A spin coater's housing needs its left end closed. Coordinates run from the spindle axis at bench level, z up, with the user at -y.

The hood is bent from 1.5 mm stainless 304 and ends at x = -127. Its outer skin runs from the back at y 125 along the deck at z 160 to y -134, down a 60° slope to y -201, z 44, then back under to y -187, z 20. The outside bend radii, in that order from the deck's rear edge, are 3, 15, 8 and 3 mm. The finished corner between hood and end should look like one piece and leave no sharp edge.

Inside, a wing of the rear panel stands at x = -126.5 with an M5 nut at y 41, z 127. It may spring outward. The top of the tray's floor is at z 20, and the tray's side wall rises to z 42 with its outer face at x = -126.

The machine is laid on its side for service: 12 kg x 9.81 = 118 N. Resist and isopropanol are wiped off it. We build 300 a year.

This end follows the hood's outline and closes it down to the tray at z 20. I make it from 304 like the hood, so that the two weld together and polish as one surface.

It is a flat laser-cut plate, 3 mm thick. The thickness allows a 2.8 mm round on the whole outer edge, which a 1.5 mm sheet could not hold. With the weld dressed, the corner then resembles the hood's own 3 mm bends. Twice the hood's thickness also makes the plate eight times as stiff in bending, which helps when the machine lies on it.

The only opening is a 6.5 mm hole at y 41, z 127. It leaves 0.75 mm round an M5 screw, because the nut sits on a bent wing whose position varies. Tightening the screw draws the wing across its 0.5 mm gap against the plate.

The model, in OpenSCAD:

```openscad
// Left side, drawn flat: x is the machine's -y, y is its z, and z = 0 is the inner face, at the machine's x = -127.

$fn = 96;
eps = 0.01;

COARSE_M5 = 6.5;
FLOOR_Z = 20;
NOSE_Z = 44;
DECK_Z = 160;
BACK_Y = 125;
BROW_Y = -134;
SLOPE = 60;
NOSE_Y = BROW_Y - (DECK_Z - NOSE_Z) / tan(SLOPE);
CHIN_Y = NOSE_Y + (NOSE_Z - FLOOR_Z) / tan(SLOPE);
SIDE_T = 3;
// outside radii
BROW_R = 15;
NOSE_R = 8;
FOLD_R = 3;
SEAM_R = 2.8;  // the dressed corner weld
SIDE_SCREW_Y = 41;
SIDE_SCREW_Z = 127;

// Corners (u, v, radius)
HOUSING_PROFILE = [
    [BACK_Y, DECK_Z, FOLD_R],
    [BROW_Y, DECK_Z, BROW_R],
    [NOSE_Y, NOSE_Z, NOSE_R],
    [CHIN_Y, FLOOR_Z, FOLD_R]
];

function point(corner) = [corner[0], corner[1]];
function unit(v) = v / norm(v);

// Centre of the arc that rounds a corner between its two neighbours.
function arc_centre(before, corner, after) =
    let (
        a = unit(point(before) - point(corner)),
        b = unit(point(after) - point(corner))
    )
    point(corner) + (a + b) * corner[2] / abs(cross(a, b));

// A disc with its upper edge rounded by SEAM_R.
module rounded_disc(r) {
    rotate_extrude()
        polygon(concat(
            [[0, 0], [r, 0]],
            [for (i = [0 : 24])
                let (a = i * 90 / 24)
                [r - SEAM_R + SEAM_R * cos(a), SIDE_T - SEAM_R + SEAM_R * sin(a)]],
            [[0, SIDE_T]]
        ));
}

// A convex plate of corners (u, v, radius), with its upper edge rounded.
module plate(corners) {
    n = len(corners);
    hull()
        for (i = [0 : n - 1])
            translate(arc_centre(corners[(i + n - 1) % n], corners[i], corners[(i + 1) % n]))
                rounded_disc(corners[i][2]);
}

// Lies flat, with its outer face up.
module right_side() {
    difference() {
        plate(concat(HOUSING_PROFILE, [[BACK_Y, FLOOR_Z, FOLD_R]]));
        translate([SIDE_SCREW_Y, SIDE_SCREW_Z, -eps])
            cylinder(d = COARSE_M5, h = SIDE_T + 2 * eps);
    }
}

mirror([1, 0, 0])
    right_side();
```
